Staff open this lid to reach the dust bag and water tanks of a robot's dock. Datum: the tower's middle and the floor, y to the rear.

The lid drops into a stadium-shaped opening, 280 wide and 194 deep, in a rim at z 408. The opening's upper edge is bevelled by 1.1 mm, which lets the lid's rear wall turn past it. It rests in front on two posts at x ±56, y -93.6, top z 404.2. At the rear it turns on two grooved steel pins, 2.5 x 30 mm, at x ±26, y 100.8, z 404.2; their ends turn in the frame, and the notches between are 16.6 wide with a shelf at z 400.9. A handle under the lid reaches z 411 in the middle. The tower's outer edge is at y 107, and the lid should stay open by itself. Keep the top under z 430. An open lid gets knocked with 10 N at its front edge. Seen and wiped daily. 30,000 a year.

I make a shallow ABS tray, upside down: 278 x 192 mm, so 1 mm is free all round, with 3.5 mm walls. The top at z 416 leaves 1.5 mm over the handle. The upper edge is rounded by 6 mm outside and 2.5 inside, which keeps the wall even and easy to wipe. But only 2 mm of upright wall shows above the rim, under the rounding, and that gives fingers no hold. So a rib to pinch stands on top, 60 mm long, 2.5 thick and 12 high, at y -80; it reaches z 428. Its root and its upper edge are rounded by 0.5 mm, for fingers and cloth.

Two knuckles, 16 mm wide, reach back to the pins. Their 3.2 mm radius just clears the shelf. The bores are 2.48 mm, so the pins' grooved middles grip the lid and their plain ends turn in the frame. In the mould, slides form the bores. The knuckles' round roots are centred at y 95.8, so they end at y 92.6, 0.1 mm inside the wall. Centred 0.3 mm further forward, they would stand 0.2 mm into the tray and catch on the mould's core.

The lid opens to 101 degrees, past upright, and lies on the tower's rim. The rim presses square on the lid's rear wall, with a lever of only about 4.8 mm about the pins, so a 10 N knock 195 mm up pulls with some 410 N, 205 N on each knuckle. The two walls beside the bore have 63 mm² and see 3.3 MPa. The rear wall above the knuckles is the weak spot: the knock bends it with 1,950 N mm. Over the knuckles' 2 x 16 mm alone, 3.5 mm thick, that is 1,950 / 65 = 30 MPa. ABS yields at about 40, so it holds, with no great reserve.

CAD program (CadQuery, mm):

```python
"""Dock lid. Here y counts from a point 244 mm ahead of the tower's middle (DOCK_Y); z counts from the floor."""

import cadquery as cq

DOCK_WALL = 3.5
DRAFT = 0.6
DOCK_Y = 244
DOCK_W = 300
TOWER_D = 214
DOCK_H = 416
LID_INSET, LID_ROUND = 11, 6
HINGE_Y, HINGE_Z, HINGE_X, HINGE_PIN, KNUCKLE_R, KNUCKLE_W = DOCK_Y + 100.8, 404.2, 26, (2.5, 30), 3.2, 16
HINGE_FIT = 0.02
GRIP_L, GRIP_T, GRIP_H, GRIP_Y, GRIP_ROUND = 60, 2.5, 12, DOCK_Y - 80, 0.5  # the rib by which the lid is lifted


def stadium(inset=0):
    """The tower's section at its top, sketched at the lid's lower edge."""
    return cq.Workplane("XY", origin=(0, DOCK_Y, HINGE_Z)).slot2D(DOCK_W - 2 * inset, TOWER_D - 2 * inset)


edge = DOCK_Y + TOWER_D / 2 - LID_INSET
lid = stadium(LID_INSET).extrude(DOCK_H - HINGE_Z, taper=DRAFT).faces(">Z").edges().fillet(LID_ROUND)
hollow = (
    stadium(LID_INSET + DOCK_WALL)
    .extrude(DOCK_H - DOCK_WALL - HINGE_Z, taper=DRAFT)
    .faces(">Z")
    .edges()
    .fillet(LID_ROUND - DOCK_WALL)
)
lid = lid.cut(hollow)

# the knuckles' round roots end inside the wall, clear of the mould's core
root = edge - 0.2
for side in (1, -1):
    x = side * HINGE_X
    knuckle = (
        cq.Workplane("YZ", origin=(x - KNUCKLE_W / 2, (root + HINGE_Y) / 2, HINGE_Z))
        .slot2D(HINGE_Y - root + 2 * KNUCKLE_R, 2 * KNUCKLE_R)
        .extrude(KNUCKLE_W)
    )
    lid = lid.union(knuckle)
pin = (
    cq.Workplane("YZ", origin=(0, HINGE_Y, HINGE_Z))
    .circle((HINGE_PIN[0] - HINGE_FIT) / 2)
    .extrude(DOCK_W, both=True)
)
lid = lid.cut(pin)

# a rib on top to pinch, rounded at its root and its upper edge
grip = cq.Workplane("XY", origin=(0, GRIP_Y, DOCK_H)).slot2D(GRIP_L, GRIP_T).extrude(GRIP_H, taper=DRAFT)
lid = (
    lid.union(grip)
    .edges()
    .filter(
        lambda e: abs(e.Center().y - GRIP_Y) < GRIP_T
        and (abs(e.Center().z - DOCK_H) < 0.1 or abs(e.Center().z - DOCK_H - GRIP_H) < 0.1)
    )
    .fillet(GRIP_ROUND)
)

result = lid
```
